- Eight leads leave a hood that protects a circuit board from drips and moving air. This piece closes the doorway round them.
- Datum: the deck under the hood, z = 0; x = 0 in the middle of the doorway.
- Inside, the hood is 132 mm long and 55 mm high. The doorway is 114 mm wide at the deck, 108 mm at its top, and 50 mm high. Its wall leans in by 1 degree.
- All leads cross at z = 44. Pairs of thin cores, 1.6 mm each, at x = -52, -40, -26, -12 and 2, about 3 to 4 mm across; single leads of 4.5 mm at 26 and 4 mm at 37; a pair of 2.8 mm cores, about 6 to 7 mm across, at 48.
- The leads already carry their plugs.
- Nothing loads it but the leads' own stiffness.
- Its foot is glued to the deck; nothing stands behind it.
- 500 sets a year, fitted by hand.

Soft closed-cell foam shuts round leads of different sizes and keeps water out, if its holes are smaller than the leads, and a steel-rule die cuts outline, holes and slits in one stroke.

The piece is 124 mm long, so it laps the doorway by 5 mm on each side at the deck and still has 4 mm of room at each end of the hood. It is 56 mm high under a 55 mm ceiling, so the hood presses it on the deck. The thickness is 8 mm, and the leaning wall presses against its upper part.

The leads lie in a row 44 mm up, where they cross: the two single leads in holes, and the six pairs in bare slits. That leaves 12 mm of foam above the row's centre line. The plugs can't pass through the foam, so the fitter presses each lead in through a slit from the top edge down to the row. The model leaves the slits out; they must be added to the die's drawing.

The holes are 1 mm smaller than their leads, 3 mm for the 4 mm lead and 3.5 mm for the 4.5 mm lead, since holes of the leads' own size would give no squeeze. A pair of cores would fill only a third of a round hole that takes it, 4 mm for a thin pair and 7 mm for the thick one. So the pairs have no holes: one core lies over the other, and the slit presses on both. For that, the pairs' slits end one core's width below the row's centre line, 42.4 mm up for the thin pairs and 41.2 mm up for the thick one.

The model, in build123d:

```python
"""Lead comb, drawn lying flat: y is the height over the deck, and z runs through the foam toward the doorway. The hood presses it on the deck. Each lead goes in by a slit from the top edge, which is left out"""

from build123d import *

upper_z, upper_t = 257, 4
upper_top = upper_z + upper_t
hood_at = (20, 166)
hood_h = 57
hood_wall = 2
comb_l = 124
comb_t = 8
comb_z = 305
comb_leads = {"valve": (-32, 0), "low": (-20, 0), "speaker": (-6, 0), "high": (8, 0), "blower": (22, 0), "atomiser": (46, 3.5), "signal": (57, 3), "supply": (68, 0)}  # x from the robot's middle, and the hole's diameter; 0 for a pair of cores, which lies in its bare slit


def posts(points, d, z0, z1, mode=Mode.ADD, plane=Plane.XY):
    with Locations(plane), Locations(*[(x, y, (z0 + z1) / 2) for x, y in points]):
        Cylinder(d / 2, abs(z1 - z0), mode=mode)


def holes(points, d, z0, z1, plane=Plane.XY):
    posts(points, d, z0, z1, Mode.SUBTRACT, plane)


def rounded(l, w, r, z=0, at=(0, 0), plane=Plane.XY):
    with BuildSketch(plane.offset(z)) as sketch:
        with Locations(at):
            RectangleRounded(l, w, r)
    return sketch.sketch


comb_h = hood_h - hood_wall + 1
comb_holes = [(d, (x - hood_at[0], comb_z - upper_top)) for x, d in comb_leads.values() if d]

with BuildPart() as part:
    extrude(rounded(comb_l, comb_h, 1, at=(0, comb_h / 2)), comb_t)
    for d, centre in comb_holes:
        holes([centre], d, 0, comb_t)

result = part.part
```
